A ten-turn potentiometer reads the position of a drive that itself makes ten turns, and must never reach its own stops. This gear sits on its shaft. All distances are from the potentiometer's mounting face: the drive's pinion has 28 teeth, module 1, 20°, and lies between 8 and 14 mm, on an axis 35 mm to the side. The shaft is 6.35 mm in diameter and ends at 20.6 mm, with a flat 0.5 mm deep over its last 10 mm; the fixed threaded bush round it ends at 8 mm. The load is only the potentiometer's friction, at up to 80 rpm, dry, with no lubricant. Each product has two, which makes 600 a year.

The centre distance fixes the tooth count: 2 × 35 − 28 = 42. Ten turns of the drive then become 6.7 at the potentiometer, clear of both stops. Acetal runs dry and quietly at this light load. I turn the blank from rod and hob the teeth.

- The toothed rim is 5 mm wide against the pinion's 6 mm, so it can sit 0.5 mm clear of the threaded bush and still mesh over its full width.
- The teeth are thinned by 0.15 mm, so the mesh doesn't bind if the axes are slightly close.
- A 26 mm hub brings the length to 14 mm. It gives an M4 set screw, 8 mm long, 7.5 mm of thread in the plastic and sinks its end 2.3 mm below the surface.
- The screw is 9.5 mm from the toothed end, where it meets the shaft's flat. The flat takes the torque, so the wheel can't slip and lose its zero.

CAD program (FreeCAD, mm):

```python
"""Sensor wheel: z = 0 is its toothed end, 8.5 mm from the potentiometer's mounting face, and z points away from that face."""

import math
import FreeCAD as App
import Part
from FreeCAD import Vector

MODULE = 1
WHEEL_TEETH = 42
BACKLASH = 0.15
WHEEL_W = 5
WHEEL_L = 14
HUB_D = 26
HUB_SCREW_AT = 9.5
POT_SHAFT = 6.35
X = Vector(1, 0, 0)
Z = Vector(0, 0, 1)


def polar(r, angle):
    return Vector(r * math.cos(angle), r * math.sin(angle), 0)


def gear(teeth):
    """An involute spur gear at 20 degrees, with a tooth on +x."""
    pitch_r = MODULE * teeth / 2
    base, root, tip = pitch_r * math.cos(math.radians(20)), pitch_r - 1.25 * MODULE, pitch_r + MODULE
    # The flanks start on the root circle, so it must lie outside the base circle (42 teeth or more)
    involute = lambda r: math.tan(math.acos(base / r)) - math.acos(base / r)
    half = lambda r: (math.pi * MODULE / 2 - BACKLASH) / (2 * pitch_r) + involute(pitch_r) - involute(r)
    step = 2 * math.pi / teeth
    edges = []
    for i in range(teeth):
        a = i * step
        rising = [polar(r, a - half(r)) for r in (root, pitch_r, tip)]
        falling = [polar(r, a + half(r)) for r in (tip, pitch_r, root)]
        next_root = polar(root, a + step - half(root))
        edges += [
            Part.Arc(*rising).toShape(),
            Part.LineSegment(rising[-1], falling[0]).toShape(),
            Part.Arc(*falling).toShape(),
            Part.Arc(falling[-1], polar(root, a + step / 2), next_root).toShape(),
        ]
    return Part.Face(Part.Wire(edges))


hub = Part.makeCylinder(HUB_D / 2, WHEEL_L)
wheel = gear(WHEEL_TEETH).extrude(Z * WHEEL_W).fuse(hub).removeSplitter()
bore = Part.makeCylinder(POT_SHAFT / 2, WHEEL_L + 2, Vector(0, 0, -1))
screw = Part.makeCylinder(2, HUB_D, Vector(0, 0, HUB_SCREW_AT), X)

result = wheel.cut(bore).cut(screw)
Part.show(result)
```
